- Joins a drive wheel's housing to the swivel bearing above and closes the housing's grease room, which is open on top from x −68 to 68 and y −83 to −61. Top face z = 0, steering axis at the origin.
- Housing below: M10 at x ±63, y 25, −27, −91.5; 8 mm dowels at (±63, 0); shelf ends at y 35.
- Bearing's inner ring: 198 outside, underside z −1, eight M8 on 155 from 10°. Fixed gear above, 288 across.
- Reducer below, 80 across, radius 175.5 at 135°: pilot 60 × 3, four M6 on 70, 45° off the radius; 40 mm pinion hub passes through, teeth from z 3.
- Encoder below, 58 across, radius 175.5 at 107°: pilot 36, three M4 on 48, first outward.
- Radius 119: M8 × 1 switches at 5.5°, 109.5°; 10 mm stop pins at 19.2°, 95.8°. A striker passes at z 0.8.
- Connector at origin: body 42 square, M4 on 52 square; plugs up to 26 mm pass down beyond the shelf.
- M4 clips: (−31.3, 99.4), (79.9, 90.4), (104, 31.8).
- 8 kN upward; 600 a year.

This is a flat part with many holes, so it is laser cut from 12 mm S235, then drilled, tapped and milled where fits matter, and painted with its holes, seats and joint faces masked. Paint there would fill the fits and spoil the seal round the grease room.

Twelve millimetres leaves 11 mm of thread for the M8 screws under the 1 mm recess that centres the inner ring. It also leaves over 5 mm of steel below the M10 countersinks. Those heads must be flush: four lie under the inner ring, and the striker sweeps over the other two. The reducer's screws are countersunk too, as the pinion turns 3 mm above them. Two of the inner ring's M8 holes, at 235° and 280°, open into the grease room, so their screws are set with thread locker, which also seals them.

The outline is a 160 mm radius, 16 mm beyond the gear teeth, with a tail to 218 mm that backs the reducer and encoder. The tail's corners are rounded by 44 mm, which brings the swept radius down to 232 mm.

A 44 mm hole clears the pinion's hub, with a 3.5 mm deep seat below for the reducer's pilot. One window, 44 mm wide, takes the connector's body and runs on to y 64. That leaves 29 mm beyond the shelf for plugs. Its lower edge is chamfered by 1 mm for the cables.

CAD program (CadQuery, mm):

```python
"""Plate."""

import math
import cadquery as cq

CLEARANCE = {3: 3.4, 4: 4.5, 5: 5.5, 6: 6.6, 8: 9, 10: 11}
COUNTERSUNK_HEAD = 2.24  # times the thread, ISO 10642
EDGE_BREAK = 0.5  # on cut edges that a hand meets
SLIP = 0.04  # added to the recess's radius, round the inner ring
TOP_SCREWS = [(side * 63, y) for y in (25, -27, -91.5) for side in (-1, 1)]  # M10
DOWELS = [(-63, 0), (63, 0)]
DOWEL = (8, 20)
PLATE_THICK, PLATE_R = 12, 160
TAIL_END, TAIL_HALF, TAIL_ROUND = 218, 105, 44
RECESS = 1  # locates the inner ring
SHAFT_PASS, PILOT_SEAT = 44, 3.5  # for the reducer: hole for its shaft, depth of the seat for its pilot
CONNECTOR_PITCH = 52
WINDOW, WINDOW_END, WINDOW_ROUND, WINDOW_EDGE = 44, 64, 8, 1  # the loom's way: over the housing's shelf and down behind it; it also drains the ring
RING_MODULE = 3
RING_TEETH = 94
STEER_TEETH = 23
STEER_CENTRES = RING_MODULE * (RING_TEETH + STEER_TEETH) / 2
STEER_ANGLE, STEER_RANGE = 135, 120  # the range is kept by the driver and two limit switches
STEER_STOP = 132
STOP_PIN = (10, 16)
STOP_PIN_HOLE = STOP_PIN[0] - 0.02  # a through hole: only the press holds the m6 pin
RING_UNDER = 6
RING_BOLTS = 8
RING_BOLT_R = 119
INNER_BOLT_R = 77.5
INNER_BOLT_START = 10
RACE_R = 100
RACE_GAP = 1
INNER_R = RACE_R - RACE_GAP
SWITCH_GAP = 0.8  # under the striker, set with a feeler gauge: the switches stay tripped as its screws' sockets pass
STRIKER_ANGLE = 237.5
STRIKER = (16, 30, RING_UNDER - SWITCH_GAP)
SWITCH_ANGLES = [STRIKER_ANGLE + side * (STEER_RANGE + 8) for side in (1, -1)]
REDUCER_PILOT = (60, 3)
REDUCER_SCREW_R = 35
ENCODER_ANGLE = 107
ENCODER_PILOT = (36, 10)
ENCODER_SCREW_R = 24
CLIP_WALL = 1.2
CABLE_CLIP, LEAD_CLIP = 13, 4
CLIPS = [(CABLE_CLIP, (-44, 92), 30), (LEAD_CLIP, (74, 82), 55), (LEAD_CLIP, (94, 30), 10)]  # bore, loop's place, way the tab points
CLIP_TAB = 7


def polar(radius, angle):
    return radius * math.cos(math.radians(angle)), radius * math.sin(math.radians(angle))


def bolt_circle(radius, count, start=0):
    return [polar(radius, start + 360 * k / count) for k in range(count)]


def clip_screw(bore, at, way):
    reach = polar(bore / 2 + CLIP_WALL + CLIP_TAB, way)
    return at[0] + reach[0], at[1] + reach[1]


def around(centre, points):
    return [(centre[0] + x, centre[1] + y) for x, y in points]


STEER_AT, ENCODER_AT = polar(STEER_CENTRES, STEER_ANGLE), polar(STEER_CENTRES, ENCODER_ANGLE)
REDUCER_SCREWS = around(STEER_AT, bolt_circle(REDUCER_SCREW_R, 4, STEER_ANGLE + 45))
ENCODER_SCREWS = around(ENCODER_AT, bolt_circle(ENCODER_SCREW_R, 3, ENCODER_ANGLE))
CONNECTOR_SCREWS = [(x * CONNECTOR_PITCH / 2, y * CONNECTOR_PITCH / 2) for x in (-1, 1) for y in (-1, 1)]
CLIP_SCREWS = [clip_screw(*clip) for clip in CLIPS]
SWITCHES = [polar(RING_BOLT_R, angle) for angle in SWITCH_ANGLES]
STOP_REACH = math.degrees(math.asin((STRIKER[1] + STOP_PIN[0]) / 2 / RING_BOLT_R))
STOP_PINS = [polar(RING_BOLT_R, STRIKER_ANGLE + side * (STEER_STOP + STOP_REACH)) for side in (1, -1)]
INNER_BOLTS = bolt_circle(INNER_BOLT_R, RING_BOLTS, INNER_BOLT_START)


def plate_blank():
    reach = math.hypot(TAIL_END, TAIL_HALF)
    tangent = math.degrees(math.atan2(TAIL_HALF, TAIL_END) + math.acos(PLATE_R / reach))
    return (
        cq.Workplane("XY")
        .moveTo(*polar(PLATE_R, tangent))
        .threePointArc((-PLATE_R, 0), polar(PLATE_R, -tangent))
        .lineTo(TAIL_END, -TAIL_HALF)
        .lineTo(TAIL_END, TAIL_HALF)
        .close()
        .extrude(-PLATE_THICK)
        .edges("|Z")
        .edges(">X")
        .fillet(TAIL_ROUND)
        .faces("|Z")
        .edges()
        .chamfer(EDGE_BREAK)
        .rotate((0, 0, 0), (0, 0, 1), STEER_ANGLE)
    )


def screw_seat(point):
    """Height of the plate's top at a point: the recess or the face around it."""
    return -RECESS if math.hypot(*point) < INNER_R else 0


def window():
    length = WINDOW_END + WINDOW / 2
    return (
        cq.Workplane("XY")
        .center(0, WINDOW_END - length / 2)
        .rect(WINDOW, length)
        .extrude(-PLATE_THICK)
        .edges("|Z")
        .fillet(WINDOW_ROUND)
    )


plate = plate_blank().cut(cq.Workplane("XY").circle(INNER_R + SLIP).extrude(-RECESS))

for d, places in ((10, TOP_SCREWS), (6, REDUCER_SCREWS), (4, ENCODER_SCREWS)):
    seats = [(*point, screw_seat(point)) for point in places]
    plate = plate.pushPoints(seats).cskHole(CLEARANCE[d], COUNTERSUNK_HEAD * d, 90)

for d, places in (
    (SHAFT_PASS, [STEER_AT]),
    (ENCODER_PILOT[0], [ENCODER_AT]),
    (DOWEL[0] + 0.02, DOWELS),
    (STOP_PIN_HOLE, STOP_PINS),
    (8, INNER_BOLTS + SWITCHES),
    (4, CLIP_SCREWS + CONNECTOR_SCREWS),
):
    plate = plate.pushPoints(places).hole(d)

pilot_seat = (
    cq.Workplane("XY", origin=(*STEER_AT, -PLATE_THICK))
    .circle(REDUCER_PILOT[0] / 2)
    .extrude(PILOT_SEAT)
)
plate = plate.cut(pilot_seat).cut(window())

window_edges = cq.selectors.BoxSelector(
    (-WINDOW / 2 - 1, -WINDOW / 2 - 1, -PLATE_THICK - 1),
    (WINDOW / 2 + 1, WINDOW_END + 1, -PLATE_THICK + 1),
    boundingbox=True,
)
plate = plate.faces("<Z").edges(window_edges).chamfer(WINDOW_EDGE)

result = plate
```
